A small rover needs a cover that carries its controller, radio and a power socket above the batteries, and that lifts off when a cell is changed; two a year, indoors, with no load beyond those parts. From the middle of the suspension axis (x back, y right, z up, mm), it rests on shelves at z 20.5 between frame sides at y ±41.5, ahead of a wall at x 55, with screws at x 24/48, y ±38, and its top lies level with the frame at z 23.5. The controller's underside is at z 25.5, with screws at (15, 36), (20.1, −16) and (48.1, −16); the radio, a 1.6 thick board, stands on edge at (−3.2, 2.1), turned 62° from x, its lower edge at z 28.1; and the socket, 14 wide and 13 high, hangs at (−29.8, −1.5), turned 70°, over cells that reach z 5.9.

The plate only spans the rear third of the frame, from x 10 to 54.8. A narrow tongue runs forward to the radio and the socket, so most of the battery bay stays open to the leads.

It is PLA, 3 mm thick, printed on its underside so that everything on top grows upward. Three bosses, 6 mm across and 2 mm high, hold the controller's solder tails clear of the plate.

The controller covers x 12.5 to 65.8 and y −51.6 to 50, and with it all four deck screws; driven from above, they would hold the deck until the controller was unscrewed and moved. So they are M2.5 × 16 countersunk machine screws, glued into the deck with epoxy before the controller goes on, and stand 13 mm out below it as studs. They drop through the shelves, and the front pair, at x 24, take plain nuts underneath, where a 5 mm spanner reaches in from outside through the open frame side. The rear pair only locate the deck: a jumper pulled up with 5 N at x 63 tips it about the shelves' front end at x 17 and puts 5 × 46 / 7 = 33 N on the two nuts together, which is little for M2.5.

The sides' designer is asked to open the shelves' four 1.9 mm pilot holes to 3.1 mm, right through their 7 mm. To change a cell, switch off, take off the two nuts and lift the deck straight up with all that it carries. Should the glue let go, a screw turns with its nut, and the controller must come off to hold its head.

The radio stands in a slot 2 mm wide and 2.4 mm deep, in a seat 7 mm high. Two slots beside the seat pass a cable tie that holds the board down.

The socket hangs under a rounded saddle at the tongue's tip. A 6 mm hook-and-loop band goes through one slot and round the saddle's free edge, so the socket comes off without tools. Its underside is then at z 7.5, 1.6 mm above the cells.

The model, in build123d:

```python
"""Deck. Carries the controller and, on a tongue, the radio and the DC socket."""

from build123d import *

LEFT, RIGHT = -1, 1
SIDES = (LEFT, RIGHT)
ADD, CUT = Mode.ADD, Mode.SUBTRACT
UP = (0, 0, 1)
ON_BASE = (Align.CENTER, Align.CENTER, Align.MIN)
M25_CLEAR = 2.9
PILOT_22 = 1.7
SLIP = 0.2  # between printed pieces that are screwed together
REAR = 60
TOP = 23.5
HALF_WIDTH = 47.5
SIDE_T = 6
INSIDE = HALF_WIDTH - SIDE_T
WALL_T = 5
WALL_X = REAR - WALL_T
DECK_T = 3
DECK_FRONT = 10
DECK_SCREWS_X, DECK_SCREW_Y = (24, 48), 38  # glued in as studs; the front pair take nuts under the shelves
TIE_W = 2.5
TIE_T = 1
PCB_T = 1.6
MEGA_AT = (12.5, 50)
MEGA_LIFT = 2
MEGA_SCREWS = [(13.97, 2.54), (66.04, 7.62), (66.04, 35.56)]  # Arduino Mega 2560 hole pattern
RADIO_AT = (-18, -24, 28.1)
RADIO_HEADING = 62
SEAT_AT, SEAT_L, SEAT_W, SEAT_SLOT, SEAT_H = 30, 8, 6, 2, 2.4  # the radio stands in a slot and is tied down
TONGUE_Y, TONGUE = 3, [(11, 15), (-10, 6.5), (-28, 5.5)]  # its middle; x and half width along it
BAND_AT, BAND_W, BAND_PLAY = 24, 6, 0.6  # a hook-and-loop band hangs the DC socket under the tongue, clear of the cells
DC_AT = (-38, -24)
DC_HEADING = 70
DC_W = 14
DC_H = 13


def facing(at, way, across=None):
    """A place whose Z points that way."""
    return Plane(origin=at, x_dir=across, z_dir=way).location


RADIO_ON_DECK = Pos(*RADIO_AT) * Rot(0, 0, RADIO_HEADING)
SEAT_ON_DECK = RADIO_ON_DECK * Pos(SEAT_AT, -PCB_T / 2, 0)
DC_ON_DECK = Pos(*DC_AT, TOP - DECK_T - DC_H) * Rot(0, 0, DC_HEADING)


def under_mega(x, y):
    """Where a point of the controller lies in the chassis."""
    return MEGA_AT[0] + y, MEGA_AT[1] - x


def block(x0, x1, y0, y1, z0, z1, mode=ADD):
    with Locations(((x0 + x1) / 2, (y0 + y1) / 2, (z0 + z1) / 2)):
        Box(abs(x1 - x0), abs(y1 - y0), abs(z1 - z0), mode=mode)


def peg(d, length, places, way=UP, mode=ADD):
    """Round pegs, or with CUT holes, from these places along that way."""
    with Locations(*[facing(p, way) for p in places]):
        Cylinder(d / 2, length, align=ON_BASE, mode=mode)


def countersunk(d, head_d, places):
    with Locations(*places):
        CounterSinkHole(d / 2, head_d / 2, counter_sink_angle=90)


half, under = INSIDE - SLIP, TOP - DECK_T
bosses = [under_mega(*hole) for hole in MEGA_SCREWS]
slot = TIE_T + BAND_PLAY
with BuildPart() as deck:
    with BuildSketch(Plane.XY.offset(under)):
        with Locations(((DECK_FRONT + WALL_X - SLIP) / 2, 0)):
            RectangleRounded(WALL_X - SLIP - DECK_FRONT, 2 * half, 1)
        Polygon(*[(x, TONGUE_Y + w) for x, w in TONGUE], *[(x, TONGUE_Y - w) for x, w in TONGUE[::-1]], align=None)
    extrude(amount=DECK_T)
    countersunk(M25_CLEAR, 5.1, [(x, s * DECK_SCREW_Y, TOP) for x in DECK_SCREWS_X for s in SIDES])
    peg(6, MEGA_LIFT, [(x, y, TOP) for x, y in bosses])
    peg(PILOT_22, DECK_T + MEGA_LIFT, [(x, y, under) for x, y in bosses], UP, CUT)
    with Locations(SEAT_ON_DECK):
        block(-SEAT_L / 2, SEAT_L / 2, -SEAT_W / 2, SEAT_W / 2, TOP - RADIO_AT[2], SEAT_H)
        block(-SEAT_L / 2, SEAT_L / 2, -SEAT_SLOT / 2, SEAT_SLOT / 2, 0, SEAT_H, CUT)
        for k in (-1, 1):
            block(-(TIE_W + BAND_PLAY) / 2, (TIE_W + BAND_PLAY) / 2, k * SEAT_W / 2, k * (SEAT_W / 2 + slot), under - RADIO_AT[2], 0, CUT)
    saddle = DC_ON_DECK * Pos(BAND_AT, 0, DC_H)
    with BuildSketch(Plane(saddle)), Locations((0, -slot)):
        RectangleRounded(2 * BAND_W, DC_W + 2 * slot, 2)
    extrude(amount=DECK_T)
    with Locations(saddle):
        block(-(BAND_W + BAND_PLAY) / 2, (BAND_W + BAND_PLAY) / 2, -DC_W / 2 - slot, -DC_W / 2, 0, DECK_T, CUT)

result = deck.part
```
